- The control box of a slab lifter stands across two handle arms. This part carries one of its feet on each arm; 600 are needed a year.
- Arm: stainless tube, 32 mm outside. It carries 100 N x 0.745 m = 75 N m here, so it must not be drilled. Datum: the top of the tube, at the box's middle.
- Foot: 20 x 50 mm, the long side along the arm, its middle 42 mm inward. Two M6 screws, 32 mm apart along the arm, come up into it from below with 12 mm washers.
- A 16 mm conduit runs beside the arm, 24 mm inward, its top 8 mm below the datum. A tube enters it from 34 mm behind the datum; keep that clear.
- The box weighs about 7.5 kg, an estimate, so each foot brings 37 N.
- Rain, washing water and stone dust.

- The arm may not be drilled, so the screws go through a plate welded on top of it. The plate is laser-cut from 4 mm 304, which welds to the stainless arm.
- It measures 64 x 56 mm. It starts 10 mm outside the arm's crown, so that both sides of the contact line can be welded, and ends 54 mm inward, 2 mm past the foot. Between plate and conduit only 8 mm stay open toward the inner side of that line, too little for a TIG torch, so the plate must be welded on before the conduit, which then comes up from below.
- The 56 mm length covers the 50 mm foot, and stays 6 mm short of the tube's way into the conduit.
- The foot hangs on a 42 mm lever: 37 N x 42 mm over 56 x 4² / 6 = 149 mm3 is 10 MPa.
- At 42 mm inward, the washers clear the conduit by 4 mm.
- The holes are 6.6 mm, which gives the M6 screws some play between two welded frames.
- It is symmetrical along the arm, so one piece serves both sides.

The model, in build123d:

```python
"""Tank seat. Origin: on top of the arm; +x looks inward."""

from build123d import *

CLEAR_M6 = 6.6
ARM_X = 170
SEAT_W, SEAT_L, SEAT_T, SEAT_IN = 64, 56, 4, 22  # the tank stands on a plate on each arm, so that no hole weakens the tube
BLOCK_R = 3
FOOT_X = 128
FOOT_PITCH = 32

with BuildPart() as seat:
    with BuildSketch():
        with Locations((SEAT_IN, 0)):
            RectangleRounded(SEAT_W, SEAT_L, BLOCK_R)
        with Locations((ARM_X - FOOT_X, 0)), GridLocations(0, FOOT_PITCH, 1, 2):
            Circle(CLEAR_M6 / 2, mode=Mode.SUBTRACT)
    extrude(amount=SEAT_T)

result = seat.part
```
